This member ties together the two side rails of a toy car and carries its motor and switch. The rails' outer faces are 65 mm apart, each rail is 10 mm wide, and a 0.5 mm pad lies between rail and member. From the middle of the span, a motor can 24.4 mm across and 12.3 mm long is strapped to the front face, centred 10.5 mm to one side; its shaft runs parallel to the member, 5.5 mm above the rail tops. A switch with a 12 × 17.5 mm base sits on top, 17 mm to the other side, and is pressed with 5 N. The builder sets the gears by where the member is put down along the rails. Children handle it. Yearly need: 50,000.

The motor's height sets the section. On a 0.5 mm pad, a bar 10 mm high has its middle 5.5 mm above the rails, level with the shaft. The strap then pulls the can straight against the face, neither up nor down.

I use square pine strip, sawn to 65 mm so that the ends finish flush with the rails. The switch gives the main bending load: 5 × 10.5 × 44.5/55 = 42 N·mm, about 0.3 MPa, which pine carries easily.

The bar has no holes, notches or stops. Its place along the rails comes from the gears, and a notch would fix it before they are set. Barrel sanding rounds the long edges to 0.8 mm, which removes splinters and lets the strap bend round without a sharp corner. It rounds the edges of the sawn ends too, though the program draws those sharp.

CAD program (build123d, mm):

```python
"""Crossbar."""

from build123d import *

STICK = 10  # square pine strip of rails and crossbar
STICK_R = 0.8  # sanded edges
FRAME_W = 65  # over the rails; also the crossbar's length

with BuildPart() as bar:
    with BuildSketch(Plane.XZ):
        RectangleRounded(STICK, STICK, STICK_R)
    extrude(amount=FRAME_W / 2, both=True)

result = bar.part
```
